The body of a multi-spindle drilling head; 200 a year. The datum is the corner spindle: x runs along the row, y to the rear, z up from the underside.

- 29 spindle cartridges at 32 mm pitch: 23 along x, and six more forward from the corner. Each is pressed into a 25 mm seat, 80 mm long.
- Five angle units with the same seat: at x = 704, y = −64, −96, −128, −160, and at (64, −64). Each has a 4 mm pin, 18 mm from its axis, to set its angle: toward +x on the first four, toward the rear on the last.
- Idler bearings, 28 × 12, at the top: (320, −32), (704, −32), (32, −64).
- On top, a gear lid of your outline, located exactly. A 108 mm square motor stands on it at (320, −72).
- Behind, at y = 31, a slide: M8 screws at x = 208, 304, 432, 528, z = 26 and 64; dowels at x = 240 and 496, z = 40.
- In front, at y = −31, two tool slides centred at x = 176 and 498: four M6 each, 116 × 52, about z = 40.

The head accelerates hard, so mass counts.

The gears above mesh only if all seats keep their pitch, so everything goes into one piece. I rout it from 80 mm aluminium plate, then drill and ream seats and dowel holes in one jig. It weighs about 15 kg; steel would be nearly three times that.

The outline follows the spindles: arms 62 mm wide along the row and both legs, a lobe round the single angle unit and one under the motor. Between neighbouring 25 mm seats 7 mm of wall remains, and 5.5 mm between these and the idlers' seats. The slide's screws and dowels enter midway between two seats, where there is most metal.

The idlers' seats are 27.98 mm wide and 12 mm deep. Below each, a 22 mm relief frees the inner ring. The angle units' pins have 4.02 mm holes from below.

Two 6 mm dowels locate the lid, 544 mm apart, and two more the slide. Their holes are reamed to 5.98 mm, so the pins stay in the body. Ten M6 threads hold the lid.

The model, in CadQuery:

```python
"""Drill body. The corner spindle stands at x = -368, y = 8 here, and the underside at z = 20."""

import cadquery as cq

PITCH = {3: 0.5, 4: 0.7, 5: 0.8, 6: 1, 8: 1.25, 10: 1.5, 12: 1.75, 16: 2, 20: 2.5}
DOWEL, DOWEL_HOLES = (6, 16), (5.98, 6.02)  # ISO 2338: tight in one piece, sliding in the other
SEAT_FIT = 0.02


def about(middle, size):
    return middle - size / 2, middle + size / 2


def mid(span):
    return (span[0] + span[1]) / 2


def size(span):
    return abs(span[1] - span[0])


def inset(span, by):
    return span[0] + by, span[1] - by


def row(first, pitch, count):
    return [first + k * pitch for k in range(count)]


def grid(us, vs):
    return [(u, v) for u in us for v in vs]


def both(value):
    return -value, value


AIR_SLIDE_X = {"router": 130, "saw": -192}
SPINDLE_PITCH = 32
ROW_X, ROW_Y = row(-368, SPINDLE_PITCH, 23), 8
LEG_Y = row(ROW_Y - SPINDLE_PITCH, -SPINDLE_PITCH, 6)
VERTICALS = grid(ROW_X, [ROW_Y]) + grid(ROW_X[:1], LEG_Y)  # 29, in an L
ALONG_X, ALONG_Y = grid(ROW_X[-1:], LEG_Y[1:5]), [(ROW_X[2], LEG_Y[1])]  # double-ended: 8 and 2 spindles
QUILLS = VERTICALS + ALONG_X + ALONG_Y
IDLERS = [(ROW_X[10], LEG_Y[0]), (ROW_X[-1], LEG_Y[0]), (ROW_X[1], LEG_Y[1])]
GEAR_MODULE = 1
GEAR_TEETH = 32
PINION_TEETH = 48
PINION_AT = (IDLERS[0][0], IDLERS[0][1] - GEAR_MODULE * (GEAR_TEETH + PINION_TEETH) / 2)
BARREL_Z = (20, 100)
LID_Z = (100, 130)
SLEEVE_D = 25
IDLER_BEARING = (12, 28, 12)
IDLER_RELIEF = (22, 2)
ANGLE_PIN, ANGLE_PIN_HOLE, ANGLE_PIN_AT = (4, 6), 4.02, 18  # clocks each angle unit in the body
ARM_HALF, TIE_OFF = 31, 24.5  # of each arm of the head, and of its lid screws from the spindles
HEAD_Y = about(ROW_Y, 2 * ARM_HALF)
LOBE_X, MOTOR_LOBE_X = ALONG_Y[0][0] + ARM_HALF, about(PINION_AT[0], 124)
HEAD_OUTLINE = [(ROW_X[0] - ARM_HALF, HEAD_Y[1], 12), (ROW_X[0] - ARM_HALF, LEG_Y[-1] - 24, 12), (ROW_X[0] + ARM_HALF, LEG_Y[-1] - 24, 12),
                (ROW_X[0] + ARM_HALF, LEG_Y[1] - ARM_HALF, 14), (LOBE_X, LEG_Y[1] - ARM_HALF, 12), (LOBE_X, HEAD_Y[0], 14),
                (MOTOR_LOBE_X[0], HEAD_Y[0], 14), (MOTOR_LOBE_X[0], PINION_AT[1] - 56, 12), (MOTOR_LOBE_X[1], PINION_AT[1] - 56, 12), (MOTOR_LOBE_X[1], HEAD_Y[0], 14),
                (ROW_X[-1] - ARM_HALF, HEAD_Y[0], 14), (ROW_X[-1] - ARM_HALF, LEG_Y[4] - 28, 12), (ROW_X[-1] + ARM_HALF, LEG_Y[4] - 28, 12), (ROW_X[-1] + ARM_HALF, HEAD_Y[1], 12)]
LID_DOWELS, SLIDE_DOWELS = grid((-288, 256), [ROW_Y + 25]), grid(both(128), [mid(BARREL_Z)])
TIES = (grid(row(ROW_X[0] + 16, 224, 4), [ROW_Y + TIE_OFF]) + grid([-192, 128], [ROW_Y - TIE_OFF])
        + grid(about(ROW_X[0], 2 * TIE_OFF), [mid(LEG_Y[4:6])]) + grid(about(ROW_X[-1], 2 * TIE_OFF), [mid(LEG_Y[3:5])]))


def thread_depth(d, length, grip):
    """Depth of a blind tapped hole; grip is the thickness that the screw passes before the thread."""
    return length - grip + 3.1 * PITCH[d]


BODY_SCREWS, BODY_SCREWS_AT = (8, 25, 11), grid(both(160) + both(64), (46, 84))
LID_SCREWS = (6, 35, size(LID_Z) - 6.5)
AIR_SLIDE_SCREWS = (6, 20, 10)
AIR_SLIDE_SCREWS_AT = [(x + u, z) for x in AIR_SLIDE_X.values() for u, z in grid(both(58), inset(BARREL_Z, 14))]
IDLER_SEAT = IDLER_BEARING[1] - SEAT_FIT
ANGLE_PINS = [(x + ANGLE_PIN_AT, y) for x, y in ALONG_X] + [(x, y + ANGLE_PIN_AT) for x, y in ALONG_Y]


def make_drill_body():
    underside = cq.Workplane("XY", origin=(0, 0, BARREL_Z[0]))
    top = cq.Workplane("XY", origin=(0, 0, BARREL_Z[1]))
    rear = cq.Workplane("XZ", origin=(0, HEAD_Y[1], 0))
    front = cq.Workplane("XZ", origin=(0, HEAD_Y[0], 0))

    body = underside.polyline([corner[:2] for corner in HEAD_OUTLINE]).close().extrude(size(BARREL_Z))
    for x, y, radius in HEAD_OUTLINE:
        body = body.edges(cq.selectors.NearestToPointSelector((x, y, mid(BARREL_Z)))).fillet(radius)

    # Dowels and angle pins
    body = (
        body.copyWorkplane(top).pushPoints(LID_DOWELS).hole(DOWEL_HOLES[0], DOWEL[1] / 2 + 2)
        .copyWorkplane(rear).pushPoints(SLIDE_DOWELS).circle(DOWEL_HOLES[0] / 2).cutBlind(DOWEL[1] / 2 + 2)
        .copyWorkplane(underside).pushPoints(ANGLE_PINS).circle(ANGLE_PIN_HOLE / 2).cutBlind(ANGLE_PIN[1] + 2)
    )

    # Quills and idlers
    body = (
        body.copyWorkplane(top)
        .pushPoints(QUILLS).hole(SLEEVE_D)
        .pushPoints(IDLERS).hole(IDLER_SEAT, IDLER_BEARING[2 - 1])
        .pushPoints(IDLERS).hole(IDLER_RELIEF[0], IDLER_BEARING[1] + IDLER_RELIEF[1])
    ) if False else (
        body.copyWorkplane(top)
        .pushPoints(QUILLS).hole(SLEEVE_D)
        .pushPoints(IDLERS).hole(IDLER_SEAT, IDLER_BEARING[2])
        .pushPoints(IDLERS).hole(IDLER_RELIEF[0], IDLER_BEARING[2] + IDLER_RELIEF[1])
    )

    # Tapped holes
    return (
        body.copyWorkplane(top).pushPoints(TIES).hole(LID_SCREWS[0], thread_depth(*LID_SCREWS))
        .copyWorkplane(rear).pushPoints(BODY_SCREWS_AT).circle(BODY_SCREWS[0] / 2).cutBlind(thread_depth(*BODY_SCREWS))
        .copyWorkplane(front).pushPoints(AIR_SLIDE_SCREWS_AT).circle(AIR_SLIDE_SCREWS[0] / 2).cutBlind(-thread_depth(*AIR_SLIDE_SCREWS))
    )


result = make_drill_body()
```
